Between the wheel truck and the leaning leg of a gantry stands a short upright post, welded to a flange plate at each end. The plates face each other 178 mm apart and measure 330 mm along the rail by 140 mm across. Each has a 30 mm vent in the middle and four M16 bolts, 276 mm apart along the rail and 76 mm across, which need room for a spanner. The post carries 4 kN down, 2.5 kN along the rail at its top and a moment of 2.3 kNm across the rail. We build 24 a year for indoor use.

The moment across the rail governs, so I want a closed section that is wide in both directions yet stays clear of the bolts. A 160 × 100 × 6 box tube in S235 does this, with its long side along the rail.

Across the rail, 2.3 kNm on 94 cm³ gives 24 MPa. Along it, 2.5 kN × 178 mm on 122 cm³ adds 4 MPa, and the weight adds about 1 MPa.

The bolts sit 138 mm from the centre and the tube's wall at 80 mm. A 24 mm hexagon head therefore keeps about 44 mm of free space for the spanner.

The tube is sawn square at both ends to 178 mm, and the flanges need no preparation. The vents in the plates let it breathe, so it has no holes of its own.

The part in build123d (millimetres):

```python
"""Stub leg, about its middle. It lies along x, which points up in the gantry; z runs along the rail."""

from math import radians, tan
from build123d import *

STUB, STUB_LENGTH = (100, 160, 6), 178
VENT = 6
DOWN = (0, 0, -1)
CUT = Mode.SUBTRACT
STANDING = (Align.CENTER, Align.CENTER, Align.MIN)


def rod(d, start, way, length, mode=Mode.ADD):
    with Locations(Plane(start, z_dir=way).location):
        Cylinder(d / 2, length, align=STANDING, mode=mode)


def hollow_section(section):
    """Round tube (diameter, wall), or EN 10219 box tube with corners of two walls."""
    with BuildSketch(Plane.YZ) as sketch:
        if len(section) == 2:
            Circle(section[0] / 2)
            Circle(section[0] / 2 - section[1], mode=CUT)
        else:
            width, height, wall = section
            RectangleRounded(width, height, 2 * wall)
            RectangleRounded(width - 2 * wall, height - 2 * wall, wall, mode=CUT)
    return sketch.sketch


def sawn_tube(section, length, cuts=(0, 0), vent=None):
    """A tube centred on x, with its ends leaning by cuts; vent is the x of a weld vent in its underside."""
    extrude(hollow_section(section), length / 2 + (max(section) if any(cuts) else 0), both=True)
    if any(cuts):
        for end, angle, keep in ((-1, cuts[0], Keep.TOP), (1, cuts[1], Keep.BOTTOM)):
            split(bisect_by=Plane((end * length / 2, 0, 0), z_dir=(1, 0, -tan(radians(angle)))), keep=keep)
    if vent is not None:
        rod(VENT, (vent, 0, 0), DOWN, max(section), CUT)


with BuildPart() as stub:
    sawn_tube(STUB, STUB_LENGTH)

result = stub.part
```
